Please design the housing for one lamp of an underwater vehicle, 400 a year. It sits on the side of a 6061 hull tube of 117 mm diameter; the lamp's axis is parallel to the tube's, 84 mm away. Measure from a plane 7 mm behind the tube's front end.

From front to back it holds:

- a retaining ring with a male M35 x 1.5 thread reaching 6 mm behind the plane, under a 36 mm head that starts 1 mm ahead of it;
- a glass, 30 mm across and 10 thick, its front 1 mm ahead of the plane, sealed by a 25 x 1.5 O-ring at its back;
- a reflector, 22.8 across and 2.9 high, with 0.5 mm of play;
- a 6 W LED on a 22.6 mm board, 1.6 thick, with leads 7.5 mm from the axis on the hull side.

The hull has a 6 mm lead hole level with the lamp, 23 mm behind the plane. Outside is sea water at 5 bar; the lamp's inside is dry.

Six watts must reach the water and 5 bar must stay out, so the housing is solid 6061-T6, milled from bar and welded to the hull. Thread and seats are cut after welding, because the heat would pull them out of round.

The outline is a 38 mm wide slot shape, cut to the tube's 117 mm curve. It leaves 1.5 mm outside the M35 thread. That is enough, as the O-ring seals behind the glass and the sea stands on both sides of this wall. The glass seat lies 9 mm deep, with a 1.2 mm groove for the O-ring. Pressure on the glass is 353 N over 122 mm² of seat, about 3 MPa.

The LED sits 14 mm deep, with as much metal again behind it to spread its heat. Its leads drop through a 6 mm hole, which meets a cross hole to the hull 23 mm back. The block is 28 mm long, so 1.7 mm closes the end of that way. End edges are broken 0.4 mm, except along the weld.

The model, in build123d:

```python
"""Lamp block."""

from build123d import *

HULL_D = 117
SMALL_GROOVE_WIDTH = 2
SMALL_GROOVE_DEPTH = 1.2
FINE_PITCH = 1.5
LAMP_X, LAMP_BLOCK_D, LAMP_BLOCK_LENGTH = 84, 38, 28
LAMP_BLOCK_EDGE = 0.4  # broken on both ends, except along the weld
BEZEL_THREAD = 35
WINDOW_SEAT = -9
LAMP_GROOVE_D = 25
LAMP_THREAD_END = WINDOW_SEAT + 1.5 * FINE_PITCH
LED_ROOM_D = 23
LED_SEAT = -14
LAMP_WAY_D = 6
LAMP_WAY_X = 7.5
LAMP_WAY_Z = -23


def half_section(*corners):
    """Half the section of a round piece, through corners (diameter, z) or (diameter, z, chamfer)."""
    with BuildSketch(Plane.XZ) as section:
        with BuildLine():
            Polyline([(c[0] / 2, c[1]) for c in corners], close=True)
        make_face()
        for d, z, size in (c for c in corners if len(c) == 3):
            chamfer(section.vertices().sort_by_distance((d / 2, z))[0], size)
    return section.sketch


def band(bore, outside, z, width):
    """Half the section of a plain ring or groove."""
    return half_section((bore, z), (outside, z), (outside, z + width), (bore, z + width))


with BuildPart() as block:
    with BuildSketch():
        SlotCenterPoint((LAMP_X / 2, 0), (0, 0), LAMP_BLOCK_D)
        with Locations((LAMP_X, 0)):
            Circle(HULL_D / 2, mode=Mode.SUBTRACT)
    extrude(amount=-LAMP_BLOCK_LENGTH)
    chamfer([edge for end in block.faces().filter_by(Plane.XY) for edge in end.edges().sort_by(Axis.X)[:-1]], LAMP_BLOCK_EDGE)
    Hole(BEZEL_THREAD / 2, -LAMP_THREAD_END)
    Hole((BEZEL_THREAD - FINE_PITCH) / 2, -WINDOW_SEAT)
    Hole(LED_ROOM_D / 2, -LED_SEAT)
    revolve(band(LAMP_GROOVE_D, LAMP_GROOVE_D + 2 * SMALL_GROOVE_WIDTH, WINDOW_SEAT - SMALL_GROOVE_DEPTH, SMALL_GROOVE_DEPTH), Axis.Z, mode=Mode.SUBTRACT)
    with Locations((LAMP_WAY_X, 0)):
        Hole(LAMP_WAY_D / 2, LAMP_WAY_D / 2 + 0.3 - LAMP_WAY_Z)
    with BuildSketch(Plane.YZ.offset(LAMP_WAY_X + 1)):
        with Locations((0, LAMP_WAY_Z)):
            Circle(LAMP_WAY_D / 2)
    extrude(amount=LAMP_BLOCK_D, mode=Mode.SUBTRACT)

result = block.part
```
